A camera user winds the exposed film back into its cassette with this knob, then pulls it up to take the cassette out.

- Datum: the top cover's flat face, on which the knob rests.
- Shaft: a hexagon 3.85 mm across flats, rising 5 mm from a round shoulder 5 mm across that is level with the datum. Its end is tapped M2.5, 6 mm deep.
- Motion: endless turning, and an 11 mm lift against a spring that grows from 1 to about 4 N.
- Torque: up to 100 N mm with finger and thumb.
- The cover's edge is 15.5 mm from the axis; the knob should stay inside it.
- Seen and handled at every film; indoor use.
- Quantity: 150 a year.

Two grips are needed: one round the rim to turn it, and one under the rim to lift it. The knob is therefore a disc 22.2 mm across on a 9 mm neck. The neck holds the rim 2.5 mm above the cover, so fingernails get under an overhang of 6.6 mm. Between finger and thumb 100 N mm takes 4.5 N on each side, and 72 straight flutes give the grip. They are cut with a module 0.3 gear hob, so they need no special tool. Two grooves run round the flutes.

Brass C360 turns and broaches cleanly and takes satin chrome. The hexagon is broached 4 mm across flats, which leaves 0.15 mm of play, and the knob sits on the shaft's shoulder. The screw's head lies in a 5.2 mm recess, whose floor is 0.1 mm above the shaft's end, so the screw clamps the knob and not the shaft.

The model, in FreeCAD:

```python
"""Rewind knob. The datum, the top cover's flat face, lies at z = 74."""

from math import cos, radians, sin

import FreeCAD as App
import Part
from FreeCAD import Vector

TOP_Z = 74
MODULE = 0.3
KNOB_FLUTES = 72
AXIS = Vector(0, 0, 1)


def polar(r, angle):
    return r * cos(radians(angle)), r * sin(radians(angle))


def prism(points, z, height):
    corners = [Vector(x, y, z) for x, y in points]
    return Part.Face(Part.makePolygon(corners + corners[:1])).extrude(Vector(0, 0, height))


def tip_d(teeth):
    return MODULE * (teeth + 2)


def flutes(count):
    """Straight grip flutes, cut with the gear hob."""
    tooth = ((-1.25, -0.39), (1, -0.13), (1, 0.13), (-1.25, 0.39))
    return [polar(MODULE * (count / 2 + h), 360 * (k + a) / count) for k in range(count) for h, a in tooth]


KNOB_Z = (76.5, 80.7)
KNOB_HEX = 4
KNOB_GROOVES = [KNOB_Z[0] + 0.8 + k * 1.1 for k in range(2)]

# Fluted grip with its turned grooves
grip = prism(flutes(KNOB_FLUTES), KNOB_Z[0], KNOB_Z[1] - 1 - KNOB_Z[0])
for z in KNOB_GROOVES:
    groove = Part.makeCylinder(tip_d(KNOB_FLUTES) / 2 + 1, 0.4, Vector(0, 0, z))
    groove = groove.cut(Part.makeCylinder((tip_d(KNOB_FLUTES) - 0.8) / 2, 0.4, Vector(0, 0, z)))
    # Half a pitch round, so that the seam falls between two flutes
    groove.rotate(Vector(0, 0, 0), AXIS, 180 / KNOB_FLUTES)
    grip = grip.cut(groove)

# Chamfered top with its raised centre
profile = [
    Vector(x, 0, z)
    for x, z in [
        (0, KNOB_Z[1] - 1),
        (10.2, KNOB_Z[1] - 1),
        (10.2, KNOB_Z[1] - 0.6),
        (9.9, KNOB_Z[1] - 0.3),
        (4, KNOB_Z[1] - 0.3),
        (3.5, KNOB_Z[1] + 0.2),
        (0, KNOB_Z[1] + 0.2),
    ]
]
cap = Part.Face(Part.makePolygon(profile + profile[:1])).revolve(Vector(0, 0, 0), AXIS, 360)

# Hub, then the screw head recess and the hexagonal bore
hub = Part.makeCylinder(9 / 2, KNOB_Z[0] - TOP_Z, Vector(0, 0, TOP_Z))
recess = Part.makeCylinder(5.2 / 2, 3, Vector(0, 0, KNOB_Z[1] - 1.6))
bore = prism([polar(KNOB_HEX / cos(radians(30)) / 2, 60 * k) for k in range(6)], TOP_Z, 8)
knob = hub.fuse(grip).fuse(cap).cut(recess).cut(bore).removeSplitter()

result = knob
Part.show(result)
```
